A benchtop microplate dispenser, built 300 times a year, needs a bracket that carries its dosing head on a vertical guide and takes the drive of a lift screw, under a cover. From the middle of the bracket's seat (x sideways, y outward, z up), the guide block has M3 threads 3.5 mm deep at x and z ±10 mm, behind a 1 mm flag; the lead nut's 10 mm barrel stands at x 34, y 11, its 4 mm flange below with screw holes 8 mm to either side; the head's flat tail rests at z 13.3, with 4.5 mm holes at x 0, y 5.5 and 15.5, and holes for 3 mm dowels at (−6, 3) and (6, 18). A head landing on a plate is pushed up with 40 N at x −75, y 116, and flange and screw heads must stay above z −22.7.

Three neighbours fix this bracket's faces, and the head's load acts 116 mm in front of its seat. I mill it from aluminium 6061-T6. A block 28 mm wide, 21 mm deep and 28 mm tall sits on the guide. M3 × 25 screws pass through block and flag and enter the guide block by 25 − 21 − 1 = 3 mm, just short of its thread's end.

The top has two M4 threads 11 mm deep. Its two dowel holes lie on a diagonal, 19 mm apart, because any angle between them is magnified at the valves.

An arm 8 mm thick reaches the lead nut, with a 10.2 mm hole for the barrel and two M3 threads. At 40 N and 20 mm from the block it bends with 800 / 224 = 3.6 MPa, so strength does not set its thickness. Its underside lies at z −14.7; the flange and 3 mm screw heads then end at −21.7, 1 mm inside the limit.

The part in CadQuery (millimetres):

```python
"""Lift bracket. Its origin is the middle of the four guide block screw holes, on the face that lies against the flag; the block's own mid-height is 0.7 lower."""

import cadquery as cq

PITCH = {2: 0.4, 3: 0.5, 4: 0.7, 5: 0.8, 6.35: 0.907}
CORE = {2: 1.6, 3: 2.5, 4: 3.3, 5: 4.2, 6.35: 5.5}
CLEAR = {2: 2.4, 3: 3.4, 4: 4.5, 5: 5.5}
PIN_SEAT = 2.98  # press seat for pins of 3
BED_Z = 62
BLOCK_L = 45.4
BLOCK_H = 13
FLAG_T = 1
BLOCK_HOLES = [(u, v) for u in (-10, 10) for v in (-10, 10)]
STACK = BLOCK_H + FLAG_T
Z_DOWN = 48
SLIDE_T = 10
SLIDE_BACK = 25
LIFT_SCREW = 34
SLIDE_Z = BED_Z + STACK
LIFT_H = SLIDE_T + Z_DOWN + BLOCK_L / 2
NUT_SCREWS = (-8, 8)
BRACKET_D, BRACKET_H, HEAD_SCREWS = 21, 28, (5.5, 15.5)
HEAD_PINS = [(-6, 3), (6, 18)]
HEAD = cq.Vector(17, 245, 158)
HEAD_TAIL_Z = 12

BRACKET_TOP = HEAD.z + HEAD_TAIL_Z - SLIDE_Z - LIFT_H
LIFT_NUT = cq.Vector(LIFT_SCREW, SLIDE_BACK - STACK, BRACKET_TOP - BRACKET_H)

plate = (
    cq.Workplane("XY", origin=(0, 0, LIFT_NUT.z))
    .polyline([(-14, 0), (LIFT_SCREW + 13, 0), (LIFT_SCREW + 13, 18), (22, 18), (14, BRACKET_D), (-14, BRACKET_D)])
    .close()
    .extrude(8)
    .edges("|Z and >X")
    .fillet(2)
    .edges(cq.selectors.NearestToPointSelector((22, 18, LIFT_NUT.z + 4)))
    .fillet(6)
)
upright = cq.Workplane("XY", origin=(0, 0, LIFT_NUT.z)).box(28, BRACKET_D, BRACKET_H, centered=(True, False, False))

result = (
    plate.union(upright)
    .copyWorkplane(cq.Workplane("XZ"))
    .pushPoints(BLOCK_HOLES)
    .hole(CLEAR[3])
    .copyWorkplane(cq.Workplane("XY", origin=(0, 0, BRACKET_TOP)))
    # Blind threads, drilled two pitches deeper.
    .pushPoints([(0, v) for v in HEAD_SCREWS])
    .hole(4, 11)
    .pushPoints([(0, v) for v in HEAD_SCREWS])
    .hole(CORE[4], 11 + 2 * PITCH[4])
    .pushPoints(HEAD_PINS)
    .hole(PIN_SEAT)
    .pushPoints([(LIFT_NUT.x, LIFT_NUT.y)])
    .hole(10.2)
    .pushPoints([(LIFT_NUT.x + u, LIFT_NUT.y) for u in NUT_SCREWS])
    .hole(3)
)
```
